A motor's encoder is fixed to the shaft by its hub. Its body must be kept from turning, yet must follow the shaft's small movements and assembly errors.
- Encoder side: two raised pads, 6 mm in diameter, with M2.5 threads 16 mm from the axis at 90° and 270°. The encoder's 50 mm face lies 1.5 mm behind them.
- Housing side: two flat seats with M3 threads, 30.5 mm from the axis at 0° and 180°, and 5.0 mm in front of the pads.
- A 15 mm hub turns in the middle.
- The encoder may sit up to 1 mm either way along the shaft; the force on it must then stay under 25 N.
- Drag to resist: under 0.05 N m.
- At assembly the encoder is turned by up to 4° either way to align it with the rotor.
- 5,000 a year.

The arm has to be stiff round the axis and soft along it, which a thin flat ring with two legs does. The ring is fixed at 90° and 270° and the legs leave it at 0° and 180°. The free quarters between them flex.

I use 0.3 mm stainless spring steel 301, with a ring of 22 to 41 mm diameter and legs 14 mm wide. I estimate under 20 N and 300 MPa at 1 mm of movement, still to be tested. The pads hold the ring 1.5 mm off the encoder, so it can move that 1 mm without touching.

Each leg steps down 4.7 mm, the 5.0 mm between pads and seats less the sheet. Bends have a 1.2 mm inside radius.

The feet have slots of 3.4 × 8 mm. An M3 screw can shift 2.5 mm either way in them, which is 4.7° at 30.5 mm.

The blank is pierced and cut in one stroke, and its legs are then bent.

CAD program (CadQuery, mm):

```python
"""Torque arm."""

import cadquery as cq

ENCODER_HOUSING_AT = 148.5
M3_CLEAR = 3.4
WALL_BOSS_Z = 3
WALL_BOSS_AT = ENCODER_HOUSING_AT + WALL_BOSS_Z
ENCODER_AT = 158
ENCODER_SCREW_R = 16
ENCODER_PAD_H = 1.5
ARM_T, ARM_BEND_R, ARM_W, ARM_RING_D, ARM_BORE, ARM_HOLE = 0.3, 1.2, 14, 41, 22, 2.8
ARM_STEP_X, ARM_SCREW_R, ARM_TIP_X, ARM_SLOT_L = 24, 30.5, 34.5, 8
ARM_AT = ENCODER_AT - ENCODER_PAD_H - ARM_T
ARM_DROP = ARM_AT - WALL_BOSS_AT


def make_torque_arm():
    """z = 0 is the ring's underside; the feet lie ARM_DROP below it."""
    t, r, x = ARM_T, ARM_BEND_R, ARM_STEP_X
    ring = (
        cq.Workplane("XY")
        .circle(ARM_RING_D / 2)
        .circle(ARM_BORE / 2)
        .polarArray(ENCODER_SCREW_R, 90, 360, 2)
        .circle(ARM_HOLE / 2)
        .extrude(t)
    )
    leg = (
        cq.Workplane("XZ")
        .moveTo(ARM_BORE / 2 + 2, 0)
        .lineTo(x - r, 0)
        .tangentArcPoint((r, -r))
        .lineTo(x, r + t - ARM_DROP)
        .tangentArcPoint((r + t, -r - t))
        .lineTo(ARM_TIP_X, -ARM_DROP)
        .lineTo(ARM_TIP_X, t - ARM_DROP)
        .lineTo(x + t + r, t - ARM_DROP)
        .tangentArcPoint((-r, r))
        .lineTo(x + t, -r)
        .tangentArcPoint((-r - t, r + t))
        .lineTo(ARM_BORE / 2 + 2, t)
        .close()
        .extrude(ARM_W / 2, both=True)
    )
    # Slots let the encoder be turned into line with the rotor
    slots = (
        cq.Workplane("XY", origin=(0, 0, -ARM_DROP))
        .pushPoints([(ARM_SCREW_R, 0), (-ARM_SCREW_R, 0)])
        .slot2D(ARM_SLOT_L, M3_CLEAR, 90)
        .extrude(t)
    )
    return ring.union(leg).union(leg.rotate((0, 0, 0), (0, 0, 1), 180)).cut(slots)


result = make_torque_arm()
```
